Inside a sheet-steel cabinet, an upright mounting plate with switchgear has to be carried between two side walls whose inner faces are 616.2 mm apart. Plate, gear and wiring weigh about 28 kg. The plate is 3 mm thick and has two rows of holes, 770 mm apart in height, each with three M5 x 10 screws at the middle and 250 mm to either side. One support per row is wanted, so 60 a year. Fitters work from the open back only, and cannot get behind the plate to hold a nut.

Each row gets a flat bar from wall to wall, welded at both ends. S235 bar of 25.4 x 6.35 mm is sawn to 616.2 mm, so it also sets the distance between the walls.

The bar stands with its 25.4 mm side upright, against the plate. Half the load is about 140 N, spread over three screws, and bends it to only 14 MPa.

Thickness is there for the threads. With no access behind, the screws go into the bar itself: M5 finds 6.35 mm, nearly eight turns, and a 10 mm screw through the 3 mm plate uses all of it. The three holes are drilled and tapped right through, at the middle and 250 mm to each side.

The model, in OpenSCAD:

```openscad
// Cross bar.

$fn = 96;

eps = 0.01;

T2 = 1.9;
CAB_W = 620;
BAR = [25.4, 6.35];
PLATE_SCREWS = row(3, 250);

function row(count, pitch, middle = 0) =
    [for (k = [0 : count - 1]) middle + (k - (count - 1) / 2) * pitch];

module drill(places, d, depth) {
    for (p = places)
        translate([p[0], p[1], p[2] - depth - eps])
            cylinder(d = d, h = depth + 2 * eps);
}

module cross_bar() {
    difference() {
        translate([-(CAB_W - 2 * T2) / 2, -BAR[0] / 2, -BAR[1]])
            cube([CAB_W - 2 * T2, BAR[0], BAR[1]]);
        drill([for (x = PLATE_SCREWS) [x, 0, 0]], 5, BAR[1]);
    }
}

cross_bar();
```
